Four springs on a 92 mm circle press this plate with 385 N against the friction disc of a motor brake, and a ring magnet pulls it back across 0.3 mm; the magnet's inner pole is 40 to 52 mm across, and its outer pole starts at 78 mm. On the same circle, three 10 mm sleeves at 30, 150 and 270 degrees guide the plate and take 4.3 N m from it, and two M4 release bolts at 0 and 180 degrees pull it back by their 9 mm washers with up to 750 N each, while a 6 mm spring round each bolt passes through the plate. A 36 mm hub turns inside it and a 108 mm rubber band surrounds it; 4,000 a year.

The plate is part of the magnet's circuit, so it is low-carbon steel, and the flux sets its thickness. The inner pole has 867 mm². At that pole's rim, 5.4 mm of plate offers 2 x pi x 26 x 5.4 = 882 mm², so the plate is no bottleneck.

It is laser-cut from 6 mm sheet and ground on both faces, since a bent plate would use up a gap of 0.3 mm.

The guides are notches, open to the rim. Closed holes would leave a web of only 1.7 mm outside them. At 10.6 mm wide they give the sleeves 0.3 mm on each side. The torque loads them with 4.3 N m / 46 mm = 93 N in all.

Two 7 mm holes let the return springs through but stop the washers, which press on 25 mm² each: 750 / 25 = 30 N/mm². The 106 mm outside stays 1 mm clear of the band, and the 40 mm bore 2 mm clear of the hub.

CAD program (CadQuery, mm):

```python
"""Armature."""

from math import cos, radians, sin
import cadquery as cq

ARMATURE_D = 106
ARMATURE_T = 5.4
MAGNET_BORE = 40
BRAKE_R, SLEEVE_ANGLES = 46, (30, 150, 270)
SLEEVE_D = 10
SLEEVE_PLAY = 0.6
RETURN_BORE = 7


def polar(radius, angle):
    return radius * cos(radians(angle)), radius * sin(radians(angle))


def bolt_circle(diameter, angles):
    return [polar(diameter / 2, a) for a in angles]


PULLS = bolt_circle(2 * BRAKE_R, (180, 0))

armature = (
    cq.Workplane("XY")
    .circle(ARMATURE_D / 2)
    .circle(MAGNET_BORE / 2)
    .pushPoints(PULLS)
    .circle(RETURN_BORE / 2)
    .extrude(ARMATURE_T)
)

sleeve_slots = (
    cq.Workplane("XY")
    .polarArray(BRAKE_R + 5, SLEEVE_ANGLES[0], 360, 3)
    .slot2D(10 + SLEEVE_D + SLEEVE_PLAY, SLEEVE_D + SLEEVE_PLAY)
    .extrude(ARMATURE_T)
)

result = armature.cut(sleeve_slots)
```
